- Carries one of the two bearings of a track idler wheel, and holds the wheel between the arms of its yoke. Two are used per wheel, from opposite sides.
- Datum: the wheel hub's face. The hub is 42 mm wide, and the two parts should meet in its middle.
- Bearing: 20 x 47 x 14 mm, flush with the hub's face; its inner ring is 28.6 mm across. It must stay on this part when the wheel is off.
- A sleeve must pass over the part to press the bearing's outer ring into the wheel.
- Yoke arms: 62.4 mm apart; the assembled wheel needs 1 mm of play to enter.
- An M12 bolt runs through and clamps everything with up to 20 kN.
- Radial load: 1.5 kN. Wet, muddy.
- 2,400 a year.

One turned piece does three jobs: bearing seat, distance piece and bolt guide. Free-cutting steel suits it, since all the work is turning and the loads are moderate; zinc plating keeps off rust.

The collar outside the hub is 9.7 mm long. Two collars and the 42 mm hub make 61.4 mm, which leaves the 1 mm of play between the arms. The collar's diameter is 27 mm, so it bears on the 28.6 mm inner ring only and the pressing sleeve passes over it.

The seat is 20.01 mm for a light press fit. Beyond the bearing the nose drops to 19 mm, so the ring slides on easily, and it ends 21 mm in, where it meets its partner. The bolt's force therefore runs through the spacers and not through the balls.

The bore is 12.3 mm. The chamfered tip has the smallest area, 94 mm², so 20 kN gives 212 MPa, below the yield of the drawn bar.

The part in CadQuery (millimetres):

```python
"""Yoke spacer."""

import cadquery as cq

PLATE = 4
BEARING_W = 14
SPACER_D, SPACER_BORE, SPACER_L, SPACER_SEAT_D = 27, 12.3, 14, 20.01  # pressed into the bearing, k5
WHEEL_HUB_W, WHEEL_PLAY = 42, 1  # a wheel with its spacers enters freely, and its bolt draws the walls onto them
BEAM_IN = WHEEL_HUB_W + 2 * SPACER_L + WHEEL_PLAY
YOKE_W = BEAM_IN - 0.6
YOKE_SPACER_L = (YOKE_W - WHEEL_HUB_W - WHEEL_PLAY) / 2 - PLATE


def turned(profile):
    """Revolves (radius, z) about an upright axis."""
    return cq.Workplane("XZ").polyline(profile).close().revolve(360, (0, 0), (0, 1))


def top_hat_profile(length):
    """The outside, from the tip, which meets its fellow in the wheel's middle; the bearing sits against z = 0."""
    seat, flange, tip = SPACER_SEAT_D / 2, SPACER_D / 2, -WHEEL_HUB_W / 2
    return [(seat - 1, tip), (seat - 0.5, tip + 0.5), (seat - 0.5, -BEARING_W - 2), (seat, -BEARING_W), (seat, 0), (flange, 0), (flange, length - 1), (flange - 1, length)]


length = YOKE_SPACER_L

bore, tip = SPACER_BORE / 2, -WHEEL_HUB_W / 2
spacer = turned([*top_hat_profile(length), (bore + 1, length), (bore, length - 1), (bore, tip + 1), (bore + 1, tip)])

result = spacer
```
